Each road wheel of our tracked robot hangs on an arm that swings from 6° down to 14° up. You are designing the fixed journal that the arm's hub turns on.

Take the outer face of the hull's side plate as datum. An M4 screw runs square through the plate and clamps your part against it with 3 kN, under a 12 mm washer with a 4.3 mm bore. The hub holds two polymer liners whose bores measure 7.98 mm once pressed in. Over the liners' 13 mm flanges the hub is 19.0 mm long. It must turn freely while the screw is tight, and the arm, whose inner face lies 0.5 mm outboard of the inner flange's end, must stay at least 1 mm off the plate.

The wheel's load acts 34 mm from the plate: about 5 N standing, 350 N in a fall. Expect silt and water, and no greasing. 800 a year.

A fall puts 350 N × 34 mm = 11.9 N m on the joint with the plate. A plain 7.9 mm end under 3 kN would start to rock at 3,000 N × 3.95 mm, the same 11.9 N m. A rigid 15 mm flange would raise that to 22.5 N m, but the bush's is 1 mm thick and bends first. Its root, 12.4 mm long round the loaded half, gives way at 275 MPa × 12.4 mm × (1 mm)² / 4, or 0.85 N m. So the joint rocks at about 12.7 N m, and has hardly any margin in the fall. The flange also holds the arm 1.5 mm off the plate.

The part is turned from 6061-T6 and hard anodised, which gives the liners a hard, dry running face. The journal is cut to 7.90 mm; the coat adds 0.025 mm and leaves 0.055 mm of play. The overall length of 20.3 mm gives the hub 0.3 mm of end float while the screw clamps only the bush.

The bore is 4.1 mm. The outer end bears about 110 MPa under the washer. Bending in the fall reaches about 260 MPa beside the flange. With some 84 MPa from the clamping, one side passes the alloy's yield of about 275 MPa, so I expect a little set there, and this needs a drop test. The same test must show that the flange stays flat and the screw keeps its clamping force.

The part in CadQuery (millimetres):

```python
"""Pivot bush. Clamped to the side plate; the arm's hub turns on it. The screw's 3 kN put 110 MPa on its end."""

import cadquery as cq

CHAMFER = 0.3  # lead-in at the journal's outer end
PRESS = 0.02
RUNNING = 0.055
SPACER_BORE = 4.1
LINER, LINER_FLANGE = (8, 9, 5.5), (13, 0.5)  # self-lubricating flanged bush, one in each end of a hub
PIVOT_HUB_L = 18
BUSH_COAT = 0.025  # hard anodising adds this to the journal's diameter; the hub's bore is masked
BUSH_D = LINER[0] - PRESS - RUNNING - BUSH_COAT  # as turned: the liner closes by its interference
BUSH_FLANGE_D, BUSH_FLANGE, BUSH_PLAY = 15, 1, 0.3
BUSH_L = BUSH_FLANGE + PIVOT_HUB_L + 2 * LINER_FLANGE[1] + BUSH_PLAY

result = (
    cq.Workplane("XY")
    .circle(BUSH_FLANGE_D / 2)
    .extrude(BUSH_FLANGE)
    .faces(">Z")
    .workplane()
    .circle(BUSH_D / 2)
    .extrude(BUSH_L - BUSH_FLANGE)
    .faces(">Z")
    .edges()
    .chamfer(CHAMFER)
    .faces(">Z")
    .workplane()
    .hole(SPACER_BORE)
)
```
